Six of these screws draw the steel lid of a glass bioreactor down on its seal, turned by hand, so we need 1,800 a year. Measured down from the lid's top face, each passes an M8 thread cut through the full 11 mm of the lid, then pulls on an M8 thread in the vessel's clamp ring that starts about 23.5 mm down; undone, it must come clear of the ring and still stay on the lid. Pressure and lifting the full vessel put about 230 N on each, people may tighten it to 1 N m, a handle leg stands 14.8 mm from the axis of four of them, and all are washed, wiped with ethanol and steamed at 121 °C.

The screw has to pass one thread, pull on a second and never drop out of the first. Its 10 mm of thread sits at the tip. The two mating threads are 12.5 mm apart, so it leaves the lid's before it enters the ring's and is never caught in both.

Above it a 6.4 mm waist slides freely through the lid's thread. The waist is 24 mm long, so the undone screw lifts 24 - 11 = 13 mm, and its tip then stands 2.5 mm clear of the ring. The lower thread cannot slip back up through the lid without being turned.

At 1 N m the pull is 1 / (0.2 x 0.008) = 625 N, or 625 / 32 = 20 MPa in the waist.

An 11 mm neck bears on the lid and carries a 17 mm knob. Beside a handle that leaves only 6 mm for fingers, so the top also has a 1.5 mm screwdriver slot. All but the slot is turned from 316L bar, which stands the washing and steam.

The part in CadQuery (millimetres):

```python
"""Clamp screw."""

import cadquery as cq

HEAD_EDGE = 0.8
SLOT_W, SLOT_DEPTH = 1.5, 2  # for a screwdriver
UNDERCUT = 0.8
BOLT_THREAD = (8, 1.25)
BOLT_L = 34
BOLT_THREAD_L = 10
WAIST_D = 6.4
WAIST_LEAD = 0.6
KNOB_D, KNOB_H, NECK_D, NECK_H = 17, 15, 11, 3  # the lathe knurls the knob, which is drawn plain

r, waist, start, top = BOLT_THREAD[0] / 2, WAIST_D / 2, BOLT_THREAD_L - BOLT_L, NECK_H + KNOB_H
screw = (
    cq.Workplane("XZ")
    .polyline([
        (0, -BOLT_L), (r - UNDERCUT, -BOLT_L), (r, UNDERCUT - BOLT_L), (r, start - WAIST_LEAD), (r - WAIST_LEAD, start), (waist, start),
        (waist, 0), (NECK_D / 2, 0), (NECK_D / 2, NECK_H), (KNOB_D / 2, NECK_H), (KNOB_D / 2, top), (0, top),
    ])
    .close()
    .revolve(360, (0, 0), (0, 1))
    .edges("%CIRCLE")
    .edges(cq.selectors.RadiusNthSelector(-1))
    .chamfer(HEAD_EDGE)
)
slot = cq.Workplane("XY", origin=(0, 0, top)).rect(2 * KNOB_D, SLOT_W).extrude(-SLOT_DEPTH)

result = screw.cut(slot)
```
